Flying sugar must be kept off the small motor on a robot's hand, and this cover does that. Measured from the wrist's axis and the front face of the wrist plate, the plate is 52 mm wide, round behind the axis and 43 mm long before it, with M3 threads at x = 6, y = ±19; the spindle's axis runs 18.5 mm above the face. On it sit a 35.2 mm square motor with cut corners from x = 15 to 43, a 44 mm flange with screw heads up to x = 52.7, and a 21 mm sleeve that leads outward. Between motor and flange, from x = 43 to 48, stands a bracket 34 mm wide with corners of 4 mm radius; it rises 35.5 mm above the face and reaches down over the end of the plate, which is 10 mm thick. A 4 mm lead enters from the side at x = 24, 3 mm above the face, the cover comes off for service toward the front, and 300 are made a year.

The shape follows what it covers: a half-round top of 26 mm radius about the spindle, straight sides down to the plate and a domed heel round the wrist's axis. With 2 mm walls the room inside has 24 mm radius, which clears flange, bracket and motor corners by at least 1.6 mm.

The sleeve sticks out of the end, so the end wall has a 22 mm slot open toward the plate. The cover then slides on from the front with the chuck in place. Two posts inside carry long M3 screws. Their heads sit below 6.2 mm holes in the roof, so nothing protrudes. A 7 mm side hole lets the lead in; it breaks through the lower edge, and the lead is pressed through this 3.6 mm mouth when the cover goes on or off.

Sugar could get in at three places. Posts that ended 2 mm above the seats of the screws' heads would stop about 9 mm below the roof, and the screws' holes would open into the motor's room; so the posts run up into the roof, and each hole is a closed well, with at least 1.4 mm of wall between it and the room. Past the plate's end the underside is open, 7 mm wide on each side of the bracket. A 4 mm web across the whole room, from x = 43.5 to 47.5, shuts this off from the motor, with a slot for the bracket that is 35 mm wide, open at the bottom and ends 36 mm above the plate's face; its upper corners have a radius of 4.5 mm, since square ones would cut the web through. The cover needs play to slide on, so a gap of 0.5 mm stays round the bracket and at the plate's end, and a little fine sugar can still creep through it. Round the lead, the side hole leaves a gap of 1.5 mm, which must be filled with silicone once the cover is on, and again after each service.

A mould would need a side core for the lead's hole, and 300 covers a year don't repay it. Printed PA12 is tough enough for knocks, and tumbling smooths it for wiping.

CAD program (FreeCAD, mm):

```python
"""Pod, the motor's cover. z = 0 lies 11 mm behind the wrist plate's front face."""

import FreeCAD as App
import Part
from FreeCAD import Vector

CLEAR = {3: 3.4, 4: 4.5, 5: 5.5, 6: 6.6, 8: 9}
LINK_T = 10
LINK_GAP = 1
LINK_TOP = LINK_GAP + LINK_T
POD_R, POD_WALL, POD_END, POD_SCREWS, POD_LEAD = 26, 2, 56, [(6, -19), (6, 19)], (24, 14)
SPINDLE_Z = 29.5
SPINDLE_X = 43
SLEEVE_D = 21
POD_WEB, WEB_SLOT = (43.5, 47.5), (35, 4.5)  # between motor and flange; the slot's width and corner radius clear the bracket by 0.5


def about(middle, size):
    return middle - size / 2, middle + size / 2


def span(ends):
    return ends[1] - ends[0]


def block(xs, ys, zs):
    return Part.makeBox(span(xs), span(ys), span(zs), Vector(xs[0], ys[0], zs[0]))


def pod_section(r, start, end):
    """A round-topped bar along x."""
    arc = Part.Arc(Vector(start, r, SPINDLE_Z), Vector(start, 0, SPINDLE_Z + r), Vector(start, -r, SPINDLE_Z))
    sides = Part.makePolygon([
        Vector(start, -r, SPINDLE_Z),
        Vector(start, -r, LINK_GAP),
        Vector(start, r, LINK_GAP),
        Vector(start, r, SPINDLE_Z),
    ])
    return Part.Face(Part.Wire([arc.toShape()] + sides.Edges)).extrude(Vector(end - start, 0, 0))


def pod_body(r, end):
    """Round-topped, with a domed heel about the wrist's axis."""
    heel = Part.makeCylinder(r, SPINDLE_Z - LINK_GAP, Vector(0, 0, LINK_GAP), Vector(0, 0, 1), 180)
    dome = Part.makeSphere(r, Vector(0, 0, SPINDLE_Z), Vector(0, 0, 1), 0, 90, 180)
    for shape in (heel, dome):
        shape.rotate(Vector(0, 0, 0), Vector(0, 0, 1), 90)
    return pod_section(r, 0, end).multiFuse([heel, dome]).removeSplitter()


def pod_room():
    """The room inside; it leaves out the screws' posts, which so run up into the roof."""
    room = pod_body(POD_R - POD_WALL, POD_END - POD_WALL)
    for x, y in POD_SCREWS:
        room = room.cut(block(about(x, 9), about(y * 20 / 19, 12), (0, SPINDLE_Z + POD_R)))
    return room


POD_SEAT = SPINDLE_Z + 4  # under the heads of the pod's screws

part = pod_body(POD_R, POD_END)
rim = [e for e in part.Edges if e.CenterOfMass.x > POD_END - 0.1 and e.CenterOfMass.z > LINK_GAP + 0.1]
part = part.makeFillet(3, rim)
part = part.cut(pod_room())
part = part.cut(block((-POD_R - 1, SPINDLE_X + 0.3), about(0, 3 * POD_R), (0, LINK_TOP)))

# the web round the bracket, let into the walls
slot_top = SPINDLE_Z + WEB_SLOT[0] / 2
slot = block(POD_WEB, about(0, WEB_SLOT[0]), (0, slot_top))
corners = [e for e in slot.Edges if e.CenterOfMass.z > slot_top - 0.1 and abs(e.CenterOfMass.y) > 1]
slot = slot.makeFillet(WEB_SLOT[1], corners)
web = pod_section(POD_R - 1, *POD_WEB).cut(slot)
part = part.fuse(web).removeSplitter()

for x, y in POD_SCREWS:
    part = part.cut(Part.makeCylinder(CLEAR[3] / 2, POD_SEAT - LINK_TOP, Vector(x, y, LINK_TOP)))
    part = part.cut(Part.makeCylinder(6.2 / 2, SPINDLE_Z + POD_R - POD_SEAT, Vector(x, y, POD_SEAT)))

mouth = block((POD_END - POD_WALL, POD_END), about(0, SLEEVE_D + 1), (0, SPINDLE_Z))
mouth = mouth.fuse(
    Part.makeCylinder((SLEEVE_D + 1) / 2, POD_WALL, Vector(POD_END - POD_WALL, 0, SPINDLE_Z), Vector(1, 0, 0))
).removeSplitter()
part = part.cut(mouth)

lead = Part.makeCylinder(7 / 2, POD_R, Vector(POD_LEAD[0], 0, POD_LEAD[1]), Vector(0, 1, 0))  # the spindle's lead
part = part.cut(lead)

result = part.removeSplitter()
Part.show(result)
```
